Please design the skin of a vibrating parts feeder. It keeps fingers and dropped parts away from moving coils and a circuit board, and it carries the supply socket.

Datum: the feeder's centre, heights from its underside.
- Below: a base plate of 258 x 176 mm, corner radius 10, top at 8 mm.
- Above: a shaken frame of 262 x 180 mm, corner radius 12, underside at 95 mm. Its edge can dip by 2.3 mm. The skin should line up with it.
- Inside: a fixed light shelf of 215 x 174 mm over its ears, and the coils' four fixed magnets, which take up 257 mm of the length.
- Fixing: two steel angles, 80 mm long and 18 mm high, screwed to the base inside the short ends. They are joined to the skin for good.
- Rear side: a socket with an M16 panel thread, 75 mm right of centre, 36 mm up.

It carries no load beyond knocks and the pull of a cable. 200 a year, in workshops where it gets wiped and bumped.

A closed band of sheet does this job without a top or a floor. Mild steel, 1.21 mm thick, resists knocks, welds easily to the two angles and takes powder coat.

One strip is laser-cut with the socket's hole in it. Its corners are rolled to 12 mm, and a single seam is welded at the rear, where it shows least. At 200 a year this needs no forming tool.

The outline is 262 x 180 mm, flush with the frame above. Inside, that leaves 177.6 mm, so the light shelf has 1.8 mm on each long side. Lengthwise it leaves 259.6 mm, so the coils' magnets have 1.3 mm at each short end.

The band runs from 8 to 92 mm. Its upper rim stays 3 mm under the frame, which dips by 2.3, so they never touch. The socket's hole is 16.2 mm. Both rims are broken by 0.25 mm, because hands meet them during cleaning.

The model, in build123d:

```python
"""Feeder housing. One strip, rolled at the corners and welded at the rear; it stands on two angles, welded inside its short ends."""

from build123d import *

THIN_SHEET = 1.21
EDGE_BREAK = 0.25  # on cut edges that a hand meets: chamfered on the mill, tumbled, or brushed where a piece is too large for the tumbler
FEEDER = (262, 180)
FEEDER_R = 12
FEEDER_BASE_T = 8
RIM_GAP = 3
FRAME_Z = 95
FEEDER_SOCKET, FEEDER_SOCKET_HOLE = Pos(75, FEEDER[1] / 2, 36) * Rot(-90, 0, 0), 16.2  # M16 panel thread
DOWN = (Align.CENTER, Align.CENTER, Align.MAX)


def drill(places, d, depth):
    with Locations(*places):
        Cylinder(d / 2, depth, align=DOWN, mode=Mode.SUBTRACT)


with BuildPart() as housing:
    with BuildSketch(Plane.XY.offset(FEEDER_BASE_T)):
        RectangleRounded(*FEEDER, FEEDER_R)
        offset(amount=-THIN_SHEET, mode=Mode.SUBTRACT)
    extrude(amount=FRAME_Z - RIM_GAP - FEEDER_BASE_T)
    chamfer(housing.edges().filter_by(Plane.XY), EDGE_BREAK)
    drill([FEEDER_SOCKET], FEEDER_SOCKET_HOLE, THIN_SHEET)

result = housing.part
```
